Fingers tighten this screw to clamp a spokeshave's blade, and ease it for every change of setting.

Heights are from the blade's upper face, along the screw's axis:
- The screw works in a steel cap that lies between 1.8 and 4.8 mm, tapped right through, No. 10-28 (4.83 × 0.907 mm).
- Its tip bears on the hardened blade at height 0.
- A fixed screw head, 8.6 mm across, stands 12.8 mm away and reaches up to 8 mm.
- It must deliver 700 N from bare fingers, about 0.68 N·m.
- A 100 N sideways knock on its head must not bend it.
- Damp hands, unheated sheds.
- 20,000 a year.

A head 12.7 mm across turns 0.68 N·m into about 54 N at each finger, which a diamond knurl lets them hold. It is 5 mm thick, with its edges broken by 0.3 mm.

The shank is 9.5 mm long. When clamped, the head stands 4.7 mm clear of the cap, above the neighbouring screw head, and fingertips reach all round it. A 100 N knock acts about 7.2 mm above the cap. It bends the thread's root to 720 / 4.65 = 155 MPa, which low-carbon steel stands.

The screw is headed from C10C wire. The head holds far more metal than a wire as thin as the shank could supply in upsetting, so the wire is thicker and the shank is extruded from it. Knurl and thread are rolled, and the thread ends 1.6 mm short of the head. The tip is chamfered to a 3.4 mm flat, so that wear there does not catch in the cap's thread. Nickel plating resists sweat.

CAD program (CadQuery, mm):

```python
"""Thumbscrew. z = 0 is the underside of its head, 9.5 mm above the blade's upper face when the tip bears there."""

import math
import cadquery as cq

THUMB_D, THUMB_PITCH = 4.83, 0.907  # No. 10-28
THREAD_PLAY = 0.1  # off the pitch diameter of the rolled threads: class 2A, with room for the coat
POINT, RUNOUT, UNDER_HEAD_R = 0.7, 1.6, 0.3  # at the ends of the rolled threads
THUMB_HEAD_D = 12.7
THUMB_HEAD_H = 5
THUMB_L = 9.5
KNURL_TEETH, KNURL_ANGLE, KNURL_DEPTH = 32, 30, 0.35
BREAK = 0.3  # chamfer on the knurled head's edges


def blank_d(d, pitch):
    """The diameter on which a thread is rolled."""
    return d - 0.65 * pitch - THREAD_PLAY


def shank(d, pitch, length):
    """Half the outline of a rolled shank, from its tip up to the head at z = 0."""
    r, neck = d / 2, blank_d(d, pitch) / 2
    return (
        cq.Workplane("XZ")
        .moveTo(0, -length)
        .lineTo(r - POINT, -length)
        .lineTo(r, POINT - length)
        .lineTo(r, -RUNOUT)
        .lineTo(neck, -RUNOUT)
        .lineTo(neck, -UNDER_HEAD_R)
        .threePointArc(
            (neck + UNDER_HEAD_R * (1 - math.sqrt(0.5)), -UNDER_HEAD_R * (1 - math.sqrt(0.5))),
            (neck + UNDER_HEAD_R, 0),
        )
    )


def knurl(d, middle, height, hand):
    """One hand of the vee grooves of a diamond knurl."""
    groove = (
        cq.Workplane("XY", origin=(d / 2, 0, middle))
        .transformed(rotate=(hand * KNURL_ANGLE, 0, 0))
        .polygon(4, 2 * KNURL_DEPTH)
        .extrude(0.7 * height, both=True)
        .val()
    )
    return cq.Workplane("XY").newObject(
        [groove.rotate((0, 0, 0), (0, 0, 1), 360 * k / KNURL_TEETH) for k in range(KNURL_TEETH)]
    )


r = THUMB_HEAD_D / 2
screw = (
    shank(THUMB_D, THUMB_PITCH, THUMB_L)
    .lineTo(r - BREAK, 0)
    .lineTo(r, BREAK)
    .lineTo(r, THUMB_HEAD_H - BREAK)
    .lineTo(r - BREAK, THUMB_HEAD_H)
    .lineTo(0, THUMB_HEAD_H)
    .close()
    .revolve(360, (0, 0, 0), (0, 1, 0))
)
for hand in (1, -1):
    screw = screw.cut(knurl(THUMB_HEAD_D, THUMB_HEAD_H / 2, THUMB_HEAD_H, hand))

result = screw
```
